- The outermost of three concentric shafts along a robot's forearm; it turns the wrist's first reducer. 60 a year.
- Datum: rear end.
- Outside, all 35 mm bore: keyed gear 0 to 34; bearing 34 to 48; seal ring 48 to 65; bearings 7 wide from 321.5 and from 994.
- Front: the reducer's hub, with four splines 6 wide and 1.65 high, from 1,198 to 1,220. It must slide 0.4 mm as the arm warms.
- Inside: a 20 mm shaft on a 20 x 27 x 4 bearing near either end, with a 20 x 27 x 4 lip seal behind the rear one. Bushes made to suit steady it between.
- The two inner shafts weigh 1.9 kg/m and turn at up to 5,083 rpm; this one at 3,417. None may whirl.
- Torque: 2.5 N m peak.

Torque hardly matters: 2.5 N m gives 0.4 MPa. Whirling decides the section. A tube 35 outside and 26 inside weighs 3.4 kg/m. With the inner shafts on it, the longest span, 673 mm between bearing middles, whirls at about 9,000 rpm by the beam formula, well above 5,083.

It is C45 tube, 1,220 long. The 26 bore stays plain along its length. Only the ends are bored to 27.03, 12 deep at the rear for seal and bearing and 5 at the front, each with a shoulder.

Outside, the lands differ slightly: 35.01 where bearings are pressed on, 34.98 where parts must slide over.

The key seat is 6 wide but only 3 deep. Over the rear bearing it still leaves just 1 mm of wall, acceptable at some 140 N on the key. Four grooves 6.07 wide and 2 deep, open at the front end, take the hub and let it slide.

The model, in FreeCAD:

```python
"""J4 shaft. It lies along z: its rear end, the brief's datum, is at z = 196, and its front end at z = 1416."""

import FreeCAD as App
import Part
from FreeCAD import Vector

TIGHT, SNUG, BOND = 0.01, 0.02, 0.03  # on a shaft in ball bearings (k5); off one whose rings slide on (g6); round a bonded or floating outer ring
BEARINGS = {6704: (20, 27, 4), 6007: (35, 62, 14)}
TUBE_KEYS = {35: (6, 3, 3.2)}  # by shaft: width, depth in shaft, in hub; smaller, for the walls of the hollow shafts
BARREL_BEARING_X = 230
FOREARM_END = 1250
NOSE_SPIGOT = (100, 50)
STEADY_T = 12
# key: its middle and length; spline: width and depth of its four grooves; ease: on that width, for a bought hub
d, bore, start, end = 35, 26, 196, 1416
key, spline, spline_l, ease = (214, 28), (6, 2), 22, 0.07
bearing = 6704
NEST_SEATS, SHAFT_LEAD = (12, 5), 0.5  # depth at the rear and the front; chamfer of a shaft's tip
STEADY_BEARING_X, SEAL_RING = 1190, (35, 40, 17)  # the ring is the race of the oil seal, and the shoulder of the rear bearing
STEADY_X = FOREARM_END - NOSE_SPIGOT[1] - STEADY_T - 0.5
MID_STEADY_X = 515
MID_BEARING_X = MID_STEADY_X + STEADY_BEARING_X - STEADY_X


def oblong(width, length, x, z):
    """A cutter with round ends, long in z, from x outwards; z: its middle."""
    r = width / 2
    h = length / 2 - r
    a, b = Vector(x, -r, z - h), Vector(x, r, z - h)
    c, e = Vector(x, r, z + h), Vector(x, -r, z + h)
    wire = Part.Wire([
        Part.Arc(a, Vector(x, 0, z - h - r), b).toShape(),
        Part.LineSegment(b, c).toShape(),
        Part.Arc(c, Vector(x, 0, z + h + r), e).toShape(),
        Part.LineSegment(e, a).toShape(),
    ])
    return Part.Face(wire).extrude(Vector(d, 0, 0))


def key_seat():
    """The keyway of a shaft, on +x."""
    width, depth, _ = TUBE_KEYS[d]
    z, length = key
    return oblong(width, length, d / 2 - depth, z)


def spline_groove():
    """One of the four, open at the shaft's end."""
    width = spline[0] + ease
    return oblong(width, spline_l + width + 4, d / 2 - spline[1], end - spline_l / 2)


def shoulders():
    """Of the bearing seats in a hollow shaft's two ends."""
    return start + NEST_SEATS[0], end - NEST_SEATS[1]


lands = [(d + fit, z) for fit, z in ((-SNUG, start), (TIGHT, BARREL_BEARING_X), (-SNUG, BARREL_BEARING_X + BEARINGS[6007][2] + SEAL_RING[2]),
                                     (TIGHT, MID_BEARING_X), (-SNUG, STEADY_BEARING_X + 10))]

*skin, (tip, _) = [(dia / 2, z) for (dia, begins), ends in zip(lands, [z for _, z in lands[1:]] + [end]) for z in (begins, ends)]
rear, front = shoulders()
socket = (BEARINGS[bearing][1] + BOND) / 2
lead = 0.5

# corners (radius, z)
profile = [
    (bore / 2, rear), (socket, rear), (socket, start + lead), (socket + lead, start),
    *skin, (tip, end - 3 * SHAFT_LEAD), (tip - SHAFT_LEAD, end),
    (socket + lead, end), (socket, end - lead), (socket, front), (bore / 2, front),
]
points = [Vector(r, 0, z) for r, z in profile]
body = Part.Face(Part.makePolygon(points + points[:1])).revolve(Vector(0, 0, 0), Vector(0, 0, 1), 360)

groove = spline_groove()
for angle in (0, 90, 180, 270):
    body = body.cut(groove.rotated(Vector(0, 0, 0), Vector(0, 0, 1), angle))
body = body.cut(key_seat())

result = body
Part.show(result)
```
